- Turns a servo's motion into the pull that opens a drone's cargo hook.
- Datum: the shaft axis, and the plane midway between two cheeks.
- A plain bush of dry-running polymer in each cheek, rated for 80 MPa, 10 mm bore: flange face 9 mm from the mid-plane, far end at 13 mm.
- Link: 3 mm thick, 9 mm wide, centred 4.7 mm in front of the mid-plane. It hangs on a 4 × 16 mm dowel, 8 mm off the axis. Shut, it points straight away from the shaft; after 170°, clockwise as seen from the front, it lies almost across it.
- Servo: a hexagon socket, 8 mm across flats, 5.5 mm deep, its mouth 13.8 mm behind the mid-plane. It must carry no side load.
- Hand lever: a 5.03 mm rod, pressed in, 19 mm in front, 25° clockwise from the dowel's direction as seen from the front.
- 7.5 N m at stall. Dusty. 60 a year.

At stall the link pulls with 7.5 / 0.008 = 940 N where it stands square to the crank, and harder towards both ends of the stroke: with crank and link 10° off a straight line, 7.5 / (0.008 × sin 10°) = 5.4 kN. The crank is therefore one piece that runs in both bushes, turned from 7075: a 25 mm drum between two 10 mm journals. The drum is 17.8 mm long and leaves 0.1 mm to each bush flange.

The front bush takes 15.7 / 22 of the pull. At 5.4 kN that is 3.85 kN on 10 × 4 mm, or 96 MPa, which is over its rating. This bush must be changed for a steel-backed PTFE one of the same size, which bears 140 MPa. After a jam near either end of the stroke, the bushes, the dowel and the drum are checked for play and cracks before the next flight.

A slot 3.4 mm wide takes the link, and the dowel is held on both sides of it, in double shear. Its hole is reamed 0.02 mm under size for a press fit. At the end of the stroke the link crosses the shaft, so the slot is cut 5 mm past the axis. The 7.5 mm of drum behind it joins the two sides.

The rear end is milled to a hexagon 7.8 mm across flats. With 0.2 mm of play in the socket, it passes torque and no side load. The front journal has a reamed cross hole for the lever. The crank is hard-anodised, journals too, since bare aluminium scores in a dry bush with dust; their 9.95 mm includes the coating. The reamed holes are masked.

The model, in CadQuery:

```python
"""Crank. The link swings through the open side of the slot; the drum's back joins the two webs.

The origin lies on the shaft axis in the middle of the link, 4.7 mm in front of the brief's mid-plane.
z points to the front, and the dowel lies on x.
"""

from math import cos, radians, sin
import cadquery as cq

HANDLE_D = 5
HOOK_T = 6
CRANK = 8
LINK_W = 9
LINK_T = 3
LINK_PIN_D = 4
CHEEK_Y = 10
CHEEK_T = 3
CRANK_DRUM = 25
CRANK_JOURNAL = 10
CRANK_PLAY = 0.1
CRANK_PIN_GRIP = 0.02                        # its hole is reamed so much under size; the link is bronze, and runs on it without a bush
CRANK_BUSH = (12, 18, 1)                     # outside, flange and its thickness
CRANK_HEX, CRANK_HEX_LENGTH = 8, 5.5         # the servo's socket lies on this hexagon with play, and gives torque only
LEVER_Y, LEVER_ANGLE = 19, -25               # a hand lever in front of the cheek works the hook when no pack is plugged in


def polar(r, angle):
    return r * cos(radians(angle)), r * sin(radians(angle))


LINK_Z, CRANK_SLOT, CRANK_BACK = (HOOK_T + LINK_T) / 2 + 0.2, LINK_T + 0.4, LINK_W / 2 + 0.5
DRUM_Y, HEX_Y = CHEEK_Y - CRANK_BUSH[2] - CRANK_PLAY, CHEEK_Y + CHEEK_T + 0.3
CRANK_ENDS, CRANK_JOURNAL_R = (-HEX_Y - CRANK_HEX_LENGTH, LEVER_Y + 6), CRANK_JOURNAL / 2 - 0.025
CRANK_PROFILE = [(r, z - LINK_Z) for r, z in [
    (0, CRANK_ENDS[0]), (CRANK_JOURNAL_R - 1, CRANK_ENDS[0]), (CRANK_JOURNAL_R, CRANK_ENDS[0] + 1), (CRANK_JOURNAL_R, -DRUM_Y), (CRANK_DRUM / 2, -DRUM_Y),
    (CRANK_DRUM / 2, DRUM_Y), (CRANK_JOURNAL_R, DRUM_Y), (CRANK_JOURNAL_R, CRANK_ENDS[1] - 0.5), (CRANK_JOURNAL_R - 0.5, CRANK_ENDS[1]), (0, CRANK_ENDS[1])]]

slot = (
    cq.Workplane("XY", origin=(0, -CRANK_BACK, 0))
    .box(CRANK_DRUM + 2, CRANK_DRUM, CRANK_SLOT, centered=(True, False, True))
)
hex_flats = (
    cq.Workplane("XY", origin=(0, 0, -HEX_Y - LINK_Z))
    .circle(CRANK_JOURNAL)
    .polygon(6, (CRANK_HEX - 2 * CRANK_PLAY) / cos(radians(30)))
    .extrude(-CRANK_HEX_LENGTH)
)
crank_eye = (
    cq.Workplane("XY", origin=(CRANK, 0, -DRUM_Y - LINK_Z))
    .circle((LINK_PIN_D - CRANK_PIN_GRIP) / 2)
    .extrude(2 * DRUM_Y)
)
lever_hole = (
    cq.Workplane(cq.Plane(
        origin=(*polar(CRANK_JOURNAL / 2, LEVER_ANGLE), LEVER_Y - LINK_Z),
        xDir=(0, 0, 1),
        normal=(*polar(-1, LEVER_ANGLE), 0),
    ))
    .circle(HANDLE_D / 2)
    .extrude(CRANK_JOURNAL)
)

result = (
    cq.Workplane("XZ")
    .polyline(CRANK_PROFILE)
    .close()
    .revolve(360, (0, 0, 0), (0, 1, 0))
    .cut(slot)
    .cut(hex_flats)
    .cut(crank_eye)
    .cut(lever_hole)
)
```
